This sheet builds up the 90 mm long magnetic core of a six-pole servo rotor; 360,000 are needed a year. The core sits on a 50.06 mm shaft seat with two straight keys opposite each other, 8 mm wide and standing 3 mm out of the seat. Glued on its outside are magnet tiles of 52° arc, one per pole, with an inner radius of 48.03 mm and 4 mm thick. The core is made in four equal packets, and the magnets of each must stand 2.5° further round than those of the one before. Peak torque is 55 N m at up to 3,000 rpm, and low inertia helps.

At 360,000 a year a progressive die pays, and one pattern has to serve all four packets. The sheet is 0.5 mm M400-50A, 96 mm across, with a 50 mm bore that presses onto the seat.

The 2.5° steps come from two pairs of keyways, set 1.25° and 3.75° off the gaps between poles. Used either way up, they give -3.75, -1.25, +1.25 and +3.75°. Each keyway is 8.06 mm wide and reaches a radius of 28.4 mm, 0.4 mm above the key.

Six nibs, 6 mm wide and 1 mm high, stand in the gaps between poles and place the tiles with 0.35 mm on each side.

Six 14 mm holes on a 72 mm circle save inertia. They lie under the middles of the poles, where the flux parts to both sides and little runs round the core. At least 5 mm of steel stays between holes and rim.

The model, in build123d:

```python
"""Rotor sheet."""

import math
from build123d import *

SHEET = 0.5
POLES = 6
SKEW = 2.5
ROTOR_D, ROTOR_BORE, LIGHTENING_D, LIGHTENING_CIRCLE = 96, 50, 14, 72
ROTOR_KEY, ROTOR_KEY_DEPTH = (8, 7, 80), 4  # DIN 6885, two opposite each other for balance
SHEET_KEYWAYS = (90 + SKEW / 2, 150 + 3 * SKEW / 2)  # two pairs, off the gaps between the poles: a packet takes either, either way up
NIB_W, NIB_H = 6, 1


def rounds(corners):
    """Each corner of a closed line, as (point,) if it is sharp, or as (start, middle, end, centre) of its arc."""
    out = []
    for before, corner, after in zip(corners[-1:] + corners, corners, corners[1:] + corners[:1]):
        point = Vector(corner[:2])
        if len(corner) == 2:
            out.append((point,))
            continue
        back, on = ((Vector(c[:2]) - point).normalized() for c in (before, after))
        half, inward = math.radians(back.get_angle(on)) / 2, (back + on).normalized()
        leg, centre = corner[2] / math.tan(half), point + inward * (corner[2] / math.sin(half))
        out.append((point + back * leg, centre - inward * corner[2], point + on * leg, centre))
    return out


def outline(corners, plane=Plane.XY):
    """A face through corners (x, y), or (x, y, radius) where one is rounded."""
    area = sum(a[0] * b[1] - b[0] * a[1] for a, b in zip(corners, corners[1:] + corners[:1]))
    turns = [turn[:3] for turn in rounds(corners if area > 0 else corners[::-1])]
    edges = []
    for turn, following in zip(turns, turns[1:] + turns[:1]):
        edges += [Edge.make_three_point_arc(*turn)] if len(turn) > 1 else []
        edges.append(Edge.make_line(turn[-1], following[0]))
    with BuildSketch(plane) as face:
        add(Face(Wire(edges)))
    return face.sketch


def sheet_keyway_corners():
    return mirrored([(ROTOR_BORE / 2 - 2, ROTOR_KEY[0] / 2 + 0.03), (ROTOR_BORE / 2 - ROTOR_KEY_DEPTH + ROTOR_KEY[1] + 0.4, ROTOR_KEY[0] / 2 + 0.03, 0.3)])


def mirrored(side):
    return [*side, *[(c[0], -c[1], *c[2:]) for c in side[::-1]]]


with BuildPart() as sheet:
    with BuildSketch():
        Circle(ROTOR_D / 2)
        with PolarLocations(ROTOR_D / 2, POLES, 180 / POLES):  # nibs that place the magnets
            Rectangle(2 * NIB_H, NIB_W)
        Circle(ROTOR_BORE / 2, mode=Mode.SUBTRACT)
        for turn in SHEET_KEYWAYS:
            with PolarLocations(0, 2, turn):
                add(outline(sheet_keyway_corners()), mode=Mode.SUBTRACT)
        with PolarLocations(LIGHTENING_CIRCLE / 2, POLES):
            Circle(LIGHTENING_D / 2, mode=Mode.SUBTRACT)
    extrude(amount=SHEET)

result = sheet.part
```
